On top of an upright-crank twin engine, one part must carry the electric starter and close the floor of the cooling fan's chamber, leaving air a way down only through the fins. From the crank's axis, with x along the cylinders, the engine offers a 43 mm boss and M4 threads at (±24, ±27); M4 posts for a bearing bridge stand at (±46, ±42) and for the shroud at (±100, ±42), and the 36 mm starter hangs below at (0, −56) with a 13 mm register and M4 threads 12.5 mm to each side. The fins are 62 mm across from x = ±48 to ±110, the shroud's inside ends are at x = ±112 and its front and rear walls stand at y = ±54, a gear turns 6 mm above the engine's top, and the starter's teeth push with up to 200 N; 100 a year.

Every interface lies in one plane, so a flat plate does both jobs. I laser-cut it from 4 mm 6061, which leaves 2 mm under the turning gear, then deburr and anodise it.

Two openings 63 mm wide run from x = ±48 out to the ends. They match the 62 mm fins, so nearly all the air that leaves downward passes over the fins. The strips beside each opening are 22.5 mm wide and carry the shroud's posts. The ends stop at 111.8 mm, 0.2 mm inside the shroud.

At the rear a tongue follows the starter to y = −74, the edge of its 36 mm body. A 13.4 mm hole takes the starter's register, and a 43.4 mm hole clears the engine's boss. All screw holes are 4.5 mm. Their play lets the starter be set for gear backlash before its screws are tightened.

CAD program (CadQuery, mm):

```python
"""Starter plate."""

import cadquery as cq

START_MODULE, START_TEETH, START_PINION_TEETH = 1, 95, 17
STARTER_OFF = START_MODULE * (START_TEETH + START_PINION_TEETH) / 2
ENGINE_TOPS = (24, 27)
STARTER_PLATE_T = 4
STARTER_SCREW = 12.5
ENGINE_POSTS = (46, 42)
ENGINE_BOSS = 43
SHROUD = (113, 54)
SHROUD_T = 1
SHROUD_POSTS = (100, ENGINE_POSTS[1])
SEAM = 0.2
BAFFLE_Y = 31.5
FINS_X = 48
SIDES = (-1, 1)


def corners(x, y):
    return [(-x, -y), (x, -y), (x, y), (-x, y)]


def make_starter_plate():
    """Also the floor of the fan's chamber, open only over the fins."""
    x, y = SHROUD[0] - SHROUD_T - SEAM, SHROUD[1]
    side = [(18, -STARTER_OFF - 18), (30, -y), (x, -y), (x, -BAFFLE_Y), (FINS_X, -BAFFLE_Y), (FINS_X, BAFFLE_Y), (x, BAFFLE_Y), (x, y)]
    plate = cq.Workplane("XY").polyline(side + [(-u, v) for u, v in side[::-1]]).close().extrude(STARTER_PLATE_T)
    for u, radius in ((18, 10), (30, 6), (FINS_X, 4), (x, 1)):
        plate = plate.edges("|Z").filter(lambda e: abs(abs(e.Center().x) - u) < 1e-3).fillet(radius)
    return (
        plate.faces(">Z").workplane(origin=(0, 0, 0))
        .hole(ENGINE_BOSS + 0.4)
        .pushPoints([(0, -STARTER_OFF)])
        .hole(13.4)
        .pushPoints(corners(*ENGINE_TOPS) + corners(*ENGINE_POSTS) + corners(*SHROUD_POSTS) + [(s * STARTER_SCREW, -STARTER_OFF) for s in SIDES])
        .hole(4.5)
    )


result = make_starter_plate()
```
